Under the left chassis of a field robot, one plate must hold the steered wheel's slewing ring and stiffen the inner sill.

Datum: the steering axis; x rearward, y toward the robot's middle.

- Sills' inner faces: y = +152 and −532. Cross ribs: x = −175 and +730; the rear one takes 41 kN from the steering cylinder.
- Slewing ring, from below: 300 mm outside, 160 bore, eight M12 screws on a 272 circle. It must be centred.
- A steering stub of 140 mm turns with the wheel, and rises through the ring and the plate.
- The wheel motor's five lines drop past the plate at about (+620, −270).
- The inner sill needs a bottom flange from rib to rib.
- A 12 mm rod bail hangs from the plate at x = +460, close to both sills.
- A 64 mm washer and its screw, above the plate at (+660, −60), are reached from below.

Wheel load 14.7 kN, with 8.1 kNm of tipping moment. 50 a year.

The ring's screws decide the thickness. The tipping moment pulls the hardest-loaded one with 4 × 8.1 / (8 × 0.272) = 15 kN. In 20 mm S355, less a 3 mm recess, each M12 has 17 mm of thread, or 1.4 diameters.

The recess is 300.1 mm across and centres the ring. It is milled after welding, because welding would pull a finished seat out of flat. The threads are tapped then too.

The plate fills the full width back to x = +480, so both legs of the bail end under it. From there a tongue, 292 mm wide, runs on along the inner sill to the rear rib. It gives the sill its flange and ties the rib's foot against the cylinder's push. Its inside corner has a 30 mm radius.

A 70 mm hole lets the washer and a socket through. A window of 460 × 240 on the outer side saves about 17 kg. The laser cuts the whole outline.

The part in build123d (millimetres):

```python
"""Front seat. The slewing ring screws into its recess from below; its tongue is the inner sill's flange, and ties the foot of the rear rib.
Here the steering axis lies at x = 400, y = 190, and z = 0 is the plate's underside. SEAT_CLAMPS are tooling holes"""

from build123d import *

LEFT, RIGHT = SIDES = (-1, 1)
CLEAR = {3: 3.4, 5: 5.5, 6: 6.6, 8: 9, 10: 11, 12: 13.5, 16: 17.5, 20: 22}  # clearance holes, ISO 273
TRACK = 3650
FRONT_X = 400
HEAVY = 20
MODULE_W = 700
MODULE_Y = 2015
HALF_W = MODULE_W / 2
WHEEL_V = MODULE_Y - TRACK / 2
TRAY_T = 8
FRONT_SEAT = (225, 880)
ANCHOR_RIB = 1130
RING_OD = 300
RING_ID = 160
RING_OUTER_PCD = 272
RING_SCREWS = 8
RING_RECESS = 3
SEAT_CLAMPS = [(x, v) for x in (245, 640) for v in (5, 315)]
ANCHOR = (1060, 130)
WASHER_D = 64


def outline(*corners):
    """A face through corners (x, y); a third number is a radius, or a chamfer if it is negative."""
    with BuildSketch() as sketch:
        Polygon(*[c[:2] for c in corners], align=None)
        for x, y, size in (c for c in corners if len(c) > 2):
            corner = sketch.vertices().sort_by_distance((x, y, 0))[0]
            fillet(corner, size) if size > 0 else chamfer(corner, -size)
    return sketch.sketch


def circles(d, spots):
    with BuildSketch() as sketch:
        with Locations(*[tuple(spot) for spot in spots]):
            Circle(d / 2)
    return sketch.sketch


def window(x0, x1, y0, y1, r):
    return outline((x0, y0, r), (x1, y0, r), (x1, y1, r), (x0, y1, r))


s = LEFT

(x0, x1), half, v0 = FRONT_SEAT, HALF_W - TRAY_T, ANCHOR[1] - 80
with BuildPart() as seat:
    with BuildSketch():
        add(outline((x0, -half), (x1, -half), (x1, v0, 30), (ANCHOR_RIB, v0), (ANCHOR_RIB, half), (x0, half)))
        add([circles(WASHER_D + 6, [ANCHOR]), circles(CLEAR[6], SEAT_CLAMPS)], mode=Mode.SUBTRACT)
        with Locations((FRONT_X, WHEEL_V)):
            Circle(RING_ID / 2, mode=Mode.SUBTRACT)
            with PolarLocations(RING_OUTER_PCD / 2, RING_SCREWS, 180 / RING_SCREWS):
                Circle(6, mode=Mode.SUBTRACT)
        add(window(310, 770, -270, -30, 40), mode=Mode.SUBTRACT)
    extrude(amount=HEAVY)
    extrude(circles(RING_OD + 0.1, [(FRONT_X, WHEEL_V)]), RING_RECESS, mode=Mode.SUBTRACT)
    if s == RIGHT:
        mirror(about=Plane.XZ, mode=Mode.REPLACE)

result = seat.part
```
